Four upright supports a year, two for each jackshaft of a chain-driven field cart. Datum: the shaft's centre, on the support's mid-plane.

Each holds a sealed ball bearing, 28 mm outside and 8 mm wide, on a 12 mm shaft; a circlip outside the support keeps the shaft from moving endways. The base's top is 38 mm below the shaft. It is 12 mm thick, with two slots of 30.4 x 12.4 mm at x ±45. The more heavily loaded bearing sees 476 N, mostly downward, from the chain. Beside it a coupling turns, its face 9 mm from the mid-plane. The two supports of a shaft face opposite ways. Expect dust and wet soil.

476 N spread over a bearing 28 mm across and 8 mm wide is only 2.1 MPa, which birch plywood bears even when damp. A 12 mm sheet fits the base's slots and stays 3 mm clear of the coupling.

The outline is laser-cut: a 184 mm foot, flanks sloping in to a top of 68 mm radius, and two tabs 30 mm wide and 11.5 mm deep. There are 24 mm of wood under the bearing, where the load goes, and 20 mm above it.

A laser can't stop at a set depth, so the seat is routed: 28.3 mm across and 8 mm deep. Behind it a 4 mm lip with a 23 mm bore stops the outer ring and lets the shaft through. The 0.15 mm all round is for epoxy, which lets the shaft line the bearings up while it sets. A 0.6 mm chamfer leads the bearing in. Varnish seals the wood.

The part in build123d (millimetres):

```python
"""Bearing cheek."""

from math import acos, atan2, cos, degrees, dist, hypot, radians, sin
from build123d import *

THICK_PLY = 12
CHEEK_W, CHEEK_H, CHEEK_R, SHAFT_RISE = 184, 72, 68, 38
TAB_W = 30
TAB_X = 45
BEARING_W = 8
BEARING_SEAT = 28.3
BEARING_LIP = 23


def polar(r, angle, about=(0, 0)):
    return about[0] + r * cos(radians(angle)), about[1] + r * sin(radians(angle))


def rims(part, d):
    """The circular edges of diameter d about the z axis."""
    return part.edges().filter_by(GeomType.CIRCLE).filter_by(lambda e: abs(2 * e.radius - d) < 0.01 and hypot(e.arc_center.X, e.arc_center.Y) < 0.01)


def cheek_outline():
    """A round-topped cheek with two tabs, about the shaft's centre."""
    centre, foot = (0, CHEEK_H - CHEEK_R - SHAFT_RISE), (CHEEK_W / 2, -SHAFT_RISE)
    touch = polar(CHEEK_R, degrees(atan2(foot[1] - centre[1], foot[0]) + acos(CHEEK_R / dist(centre, foot))), centre)
    with BuildSketch() as outline:
        with BuildLine():
            Polyline((-touch[0], touch[1]), (-foot[0], foot[1]), foot, touch)
            ThreePointArc(touch, (0, CHEEK_H - SHAFT_RISE), (-touch[0], touch[1]))
        make_face()
        with Locations((-TAB_X, -SHAFT_RISE), (TAB_X, -SHAFT_RISE)):
            Rectangle(TAB_W, THICK_PLY - 0.5, align=(Align.CENTER, Align.MAX))
    return outline.sketch


with BuildPart() as cheek:
    extrude(cheek_outline(), THICK_PLY / 2, both=True)
    with Locations((0, 0, THICK_PLY / 2)):
        CounterBoreHole(BEARING_LIP / 2, BEARING_SEAT / 2, BEARING_W)
    chamfer(rims(cheek, BEARING_SEAT).sort_by(Axis.Z)[-1], 0.6)

result = cheek.part
```
